- Base of a 10 kg server; everything fixes to it. 20,000 a year.
- Datum (mm): x=0 middle, y=0 front edge, z=0 ground. Floor underside z 1.5, wall outsides x ±178.5.
- Press-in standoffs, hole 4.2, at (-142,48) (-84,48) (-42,48) (-142,165) (-25,150) (58,165) (-142,290) (66,290) (127,224) (-142,396) (-8,396) (127,396) (-144.8,140) (-49.2,140).
- Floor rivets 3.2: x -160/-100/-42/69, y 6.5; x 84.7/171.3, y 30/100/175; x -25.5/65.5, y 34/104. Left wall: y 6.5, z 15/64.5.
- Rear panel at y 411: 4 mm rivets x 0/±71.5/±139.5, z 11.5; 3.2 mm x ±156, z 27/54.5; indicator light (-14.5,9.3).
- Walls receive M3 screws: y 70/225/380, z 43.75; y 22, z 34.75/52.75. Screws pass through: y 339, z 24/56.
- Lid leaves backward, rising 25°: 3 mm pins, z 78, y 45/150/375. Its sprung lugs (2.8 long, 3 high, top z 73, y 251.5, 4 mm stroke) must catch by themselves.
- Lock cam: 2 thick, z 66, pivot (-158,207), reach 25.
- Bezel's hood reaches back over the walls' front ends to y 8, underside z 84.9.

Everything hangs on the floor and two walls, so I make them one folded tray of 1 mm galvanised steel, pierced and blanked from coil. All bends have 1 mm inside radius. Flanges at the back of floor and walls take the rear panel.

Screws that end in the walls get tapped collars drawn inward. Sheet and collar give 2.1 mm of thread, four turns of M3, with no loose nuts. The left wall's front rivet holes are 3.9 mm, because their position adds up across a bend.

The lid's slots are 3.4 mm wide and slope at 25°, with open mouths at the top. For the lugs I cut a notch with a tooth. The ramp under the tooth rises at 35°, steeper than the lid's path, so it pushes the lug down 3.1 mm as the lid closes. The lug then springs up 1.7 mm behind the tooth. Pressed the full 4 mm, the lug passes under the tooth with at least 0.8 mm to spare, since the lid rises on its way out.

A slot of 21.5 x 3 mm in the left wall lets the cam swing through.

CAD program (FreeCAD, mm):

```python
"""Pan."""

from math import cos, radians, sin, sqrt, tan
import FreeCAD as App
import Part
from FreeCAD import Vector

HEIGHT = 87.5
DEPTH = 412
MID = HEIGHT / 2
T, R, COLLAR = 1, 1, 1.1  # sheet, inner bend radius, height of a tapped M3 collar
BEND = R + T
M3_CLEAR = 3.4
RIVET_HOLE = 3.3
STANDOFF_HOLE = 4.2
WIDE_HOLE = 3.9  # for rivets whose places lie across a bend
WALL = 178.5
WALL_TOP = 86
UNDER = 1.5
INNER = WALL - T
BACK = DEPTH - T
CEILING = HEIGHT - T
FLANGE_Y = 6.5  # row of rivets along the front edge
FRONT_RIVETS, FRONT_SIDE_RIVETS = (-160, -100, -42, 69), (15, 64.5)
SIDE_SCREWS = [(y, MID) for y in (70, 225, 380)]
FLUSH_RIVETS = [(x, 11.5) for x in (-139.5, -71.5, 0, 71.5, 139.5)]
CORNER_RIVETS = [(x, z) for x in (-156, 156) for z in (27, 54.5)]
FLUSH_HOLE = 4.1
UID = (-14.5, 9.3)
EAR_Y = 8
SLANT, PRESS = 25, 4  # the cover's way off, and the stroke of its two lugs
COVER_PINS = [(y, 78) for y in (45, 150, 375)]
BUTTON = (159.5, 251.5)
LUG = 3
LUG_DROP = 13.5
CATCH = 1.7
RAMP = 35
LOCK = (-158, 207)
CAM_Z = 66
BRACKET_SCREWS = [(y, MID + z) for y, z in ((22, -9), (22, 9))]
BOARD_SCREWS = [(-142, 48), (-84, 48), (-42, 48), (-142, 165), (-25, 150), (58, 165), (-142, 290), (66, 290), (127, 224), (-142, 396), (-8, 396), (127, 396)]
FAN_WALL = 347
FAN_CAGE_SCREWS = [(FAN_WALL - 8, z) for z in (24, 56)]
PSU_X = 128
PSU_RIVETS = [(PSU_X + s * 43.3, y) for s in (-1, 1) for y in (30, 100, 175)]
DRIVE_X = -97
DRIVE_SCREWS = [(DRIVE_X + s * 47.8, z) for s in (-1, 1) for z in (36, 76)]
DRIVE_FEET = [(x, 140) for x, _ in DRIVE_SCREWS[::2]]
NIC_X = 20
GUIDE_Y = 69
GUIDE_RIVETS = [(45.5, y) for y in (-35, 35)]


def side(x):
    return App.Placement(Vector(x, 0, 0), App.Rotation(Vector(1, 1, 1), 120))


def front(y):
    """Faces forward: a negative depth goes to the rear."""
    return App.Placement(Vector(0, y, 0), App.Rotation(Vector(1, 0, 0), 90))


def level(z):
    return App.Placement(Vector(0, 0, z), App.Rotation())


def about(middle, size):
    return middle - size / 2, middle + size / 2


def prism(plane, edges, depth):
    solid = Part.Face(Part.Wire(edges)).extrude(Vector(0, 0, depth))
    solid.Placement = plane
    return solid


def outline(corners):
    """Edges around right-angled corners, each given as x, y and radius."""
    edges = []
    for (x0, y0, _), (x1, y1, radius), (x2, y2, next_radius) in zip(
        corners[-1:] + corners[:-1], corners, corners[1:] + corners[:1]
    ):
        corner, following = Vector(x1, y1, 0), Vector(x2, y2, 0)
        back = (Vector(x0, y0, 0) - corner).normalize()
        ahead = (following - corner).normalize()
        if radius:
            middle = corner + (back + ahead) * (radius * (1 - sqrt(0.5)))
            edges.append(Part.Arc(corner + back * radius, middle, corner + ahead * radius).toShape())
        edges.append(Part.LineSegment(corner + ahead * radius, following - ahead * next_radius).toShape())
    return edges


def window(plane, x, y, width, height):
    """Cutter for a rectangular hole with rounded corners, from its lower left corner."""
    corners = [(x, y, 0.5), (x + width, y, 0.5), (x + width, y + height, 0.5), (x, y + height, 0.5)]
    return prism(plane, outline(corners), T)


def discs(plane, centres, diameter, depth):
    return [
        prism(plane, [Part.Circle(Vector(x, y, 0), Vector(0, 0, 1), diameter / 2).toShape()], depth)
        for x, y in centres
    ]


def slanted(y, z, rise):
    return y + rise / tan(radians(SLANT)), z + rise


end = BACK - BEND

# straight walls
pan = prism(
    front(0),
    outline([
        (-WALL, WALL_TOP, 0),
        (-WALL, UNDER, BEND),
        (WALL, UNDER, BEND),
        (WALL, WALL_TOP, 0),
        (INNER, WALL_TOP, 0),
        (INNER, UNDER + T, R),
        (-INNER, UNDER + T, R),
        (-INNER, WALL_TOP, 0),
    ]),
    -end,
)

# rear wall, bent up from the floor
rear = prism(
    side(-147.5),
    outline([
        (end - 5, UNDER, 0),
        (BACK, UNDER, BEND),
        (BACK, 20, 0),
        (BACK - T, 20, 0),
        (BACK - T, UNDER + T, R),
        (end - 5, UNDER + T, 0),
    ]),
    295,
)

# rear flanges, bent in from the side walls
flanges = [
    prism(
        level(6),
        outline([
            (s * WALL, end - 5, 0),
            (s * WALL, BACK, BEND),
            (s * 149.5, BACK, 0),
            (s * 149.5, BACK - T, 0),
            (s * INNER, BACK - T, R),
            (s * INNER, end - 5, 0),
        ]),
        62,
    )
    for s in (-1, 1)
]
pan = pan.fuse([rear] + flanges).removeSplitter()

# tapped M3 collars, drawn inwards out of the side walls
for s in (-1, 1):
    pan = pan.fuse(discs(side(s * INNER), SIDE_SCREWS + BRACKET_SCREWS, 3 + T, -s * COLLAR))
pan = pan.cut(discs(side(-WALL), SIDE_SCREWS + BRACKET_SCREWS, 3, 2 * WALL))

# openings through both side walls
pan = pan.cut(Part.makeBox(2 * WALL, EAR_Y + 3, 6, Vector(-WALL, -1, HEIGHT - 6)))
pan = pan.cut(discs(side(-WALL), FAN_CAGE_SCREWS, M3_CLEAR, 2 * WALL))
along = Vector(cos(radians(SLANT)), sin(radians(SLANT)), 0) * (3.4 / 2)
across = Vector(-along.y, along.x, 0)
for y, z in COVER_PINS:
    # round at the bottom, open at the top of the wall
    bottom, top = Vector(*slanted(y, z, 0.08), 0), Vector(*slanted(y, z, 12), 0)
    slot = Part.makePolygon([bottom + across, top + across, top - across, bottom - across]).Edges
    slot.append(Part.Arc(bottom - across, bottom - along, bottom + across).toShape())
    pan = pan.cut(prism(side(-WALL), slot, 2 * WALL))
    pan = pan.cut(Part.makeBox(2 * WALL, 6, HEIGHT - z - 5.5, Vector(-WALL, y + 9, z + 5.5)))

# the latch's notch; the ramp under its tooth is steeper than the cover's way, and presses the button down
(ahead, behind), z = about(BUTTON[1], LUG + 0.4), CEILING - LUG_DROP
low, tooth = (behind, z - LUG - PRESS - 0.6), (behind, z - CATCH)
tip = behind + (WALL_TOP - 1 - tooth[1]) / tan(radians(RAMP)), WALL_TOP - 1
notch = [(ahead, low[1]), low, slanted(*low, 22), (tip[0], low[1] + 22), tip, tooth, (behind, z + 0.2), (ahead, z + 0.2)]
notch = Part.makePolygon([Vector(*point, 0) for point in notch + notch[:1]])
pan = pan.cut(prism(side(-WALL), notch.Edges, 2 * WALL))

# lock and front rivets in the left wall
pan = pan.cut(window(side(-WALL), LOCK[1] - 17, CAM_Z - 1.5, 21.5, 3))
pan = pan.cut(discs(side(-WALL), [(FLANGE_Y, z) for z in FRONT_SIDE_RIVETS], WIDE_HOLE, T))

# floor
guides = [(NIC_X + s * x, GUIDE_Y + y) for s in (-1, 1) for x, y in GUIDE_RIVETS]
pan = pan.cut(discs(level(UNDER), PSU_RIVETS + guides + [(x, FLANGE_Y) for x in FRONT_RIVETS], RIVET_HOLE, T))
pan = pan.cut(discs(level(UNDER), BOARD_SCREWS + DRIVE_FEET, STANDOFF_HOLE, T))

# rear
pan = pan.cut(discs(front(BACK), FLUSH_RIVETS, FLUSH_HOLE, T))
pan = pan.cut(discs(front(BACK), CORNER_RIVETS, RIVET_HOLE, T))
pan = pan.cut(window(front(BACK), UID[0] - 6 / 2, UID[1] - 4 / 2, 6, 4))

result = pan
Part.show(result)
```
